- Carries a 0.7 kg servo motor on a belt housing and lets it slide to tension the belt.
- Datum: the motor's flange face and axis. The flange is 40 mm square and 5 mm thick, with a 30 mm pilot 2.5 mm high. Its two screw holes for M4 lie on a 46 mm circle, at (-16.3, 16.3) and (16.3, -16.3), reached from the motor's side only.
- Housing: a flat pad, parallel to the flange and 11.5 mm from it. It has upright slots for M4 at x = ±16, y = ±15 mm, reached from inside the housing.
- Travel: 3 mm down, 1 mm up. Below, the actuator's body lies 24.5 mm from the axis at working height.
- Belt pull 88 N downward; the 8 mm shaft passes through.
- 5,000 a year, indoors.

The two sets of screws come from opposite sides, so each gets its own pair of corners. The motor's pair enters from the front at (-16.3, 16.3) and (16.3, -16.3). The housing's pair enters from behind at (16, 15) and (-16, -15). All four are M4 threads straight through, and neither pair needs nuts.

The part is a plate milled from 6061-T6, with pilot and holes in one set-up, then painted with those masked. Its 11.5 mm thickness fills the gap to the pad. A 30 mm bore runs right through; it centres the motor and passes the shaft.

The outline is 40 x 42 mm and ends 20 mm below the axis, so 1.5 mm remain over the body with the motor dropped. Two M4 at 1.5 N m clamp with about 3.7 kN. At a friction of 0.15 that holds some 560 N, well above belt pull and motor weight.

The model, in CadQuery:

```python
"""Motor adapter."""

from math import cos, radians, sin
import cadquery as cq

EDGE = 0.3
SLOT_GRID = (32, 30)
FRAME = 40
MOTOR_PILOT_D = 30
MOTOR_PCD = 46
MOTOR_SCREW_D = 4
ADAPTER_T, ADAPTER_RISE, ADAPTER_CORNER = 11.5, 2, 3
MOTOR_SCREWS = [(MOTOR_PCD / 2 * cos(radians(a)), MOTOR_PCD / 2 * sin(radians(a))) for a in (135, 315)]
ADAPTER_SCREWS = [(way * SLOT_GRID[0] / 2, way * SLOT_GRID[1] / 2) for way in (1, -1)]

adapter = (
    cq.Workplane("XY")
    .center(0, ADAPTER_RISE / 2)
    .rect(FRAME, FRAME + ADAPTER_RISE)
    .extrude(ADAPTER_T)
    .edges("|Z")
    .chamfer(ADAPTER_CORNER)
    .faces(">Z")
    .workplane(origin=(0, 0, 0))
    .hole(MOTOR_PILOT_D)
    .faces("<Z")
    .edges("%CIRCLE")
    .chamfer(EDGE)
    .faces(">Z")
    .workplane(origin=(0, 0, 0))
    .pushPoints(MOTOR_SCREWS + ADAPTER_SCREWS)
    .hole(MOTOR_SCREW_D)
)

result = adapter
```
